The front ends of our aluminium table planks are sawn, hollow and sharp, right where the operator leans. Each needs a cover. The plank's end is 199.6 x 20 mm with 0.5 mm corners. From its middle, T-slots lie 50 mm to each side, open at the top: mouth 10 mm wide and 4 deep, then 18 wide down to 11 mm below the top. Clamping bolts are slid into these slots from the front, so the way in must stay free. A sheet-metal cover stands just over 2.5 mm in front of the plank's end. No load, just sleeves, chips and wood dust. Seven planks to a table, 2,100 covers a year.

The cover has to close the hollow chambers and leave the T-slots open, so it takes the plank's own outline, slots included. Nothing then stands in a bolt's way, and no edge overhangs the table's top.

With 2.5 mm to the sheet-metal cover, it is 2 mm thick. A moulded plug with a 2 mm rim in front would fit there too, but a flat piece needs no mould. It is cut from ABS strip with a steel-rule die, which gives the whole outline in one stroke.

It is bonded to the plank's end. The chambers' walls give the adhesive little area, but nothing pulls on the cap. ABS is soft enough not to scratch a sleeve or a sheet.

CAD program (CadQuery, mm):

```python
"""Plank cap."""

import cadquery as cq

PLANK_W = 200
PLANK_H = 20
SLOT_PITCH, SLOT_MOUTH, SLOT_W, SLOT_LIP, SLOT_DEPTH = 100, 10, 18, 4, 11  # DIN 650 slot 10, for M8 T-bolts
PLANK_CAP_T = 2


def row(pitch, count=2, middle=0):
    return [middle + pitch * (k - (count - 1) / 2) for k in range(count)]


SLOT_FLOOR = PLANK_H - SLOT_DEPTH

slots = cq.Workplane("XY").pushPoints([(x, SLOT_FLOOR) for x in row(SLOT_PITCH)])
mouths = slots.box(SLOT_MOUTH, SLOT_DEPTH, PLANK_CAP_T, centered=(True, False, False))
pockets = slots.box(SLOT_W, SLOT_DEPTH - SLOT_LIP, PLANK_CAP_T, centered=(True, False, False))

cap = (
    cq.Workplane("XY")
    .box(PLANK_W - 0.4, PLANK_H, PLANK_CAP_T, centered=(True, False, False))
    .cut(mouths)
    .cut(pockets)
    .edges("|Z")
    .fillet(0.5)
)

result = cap
```
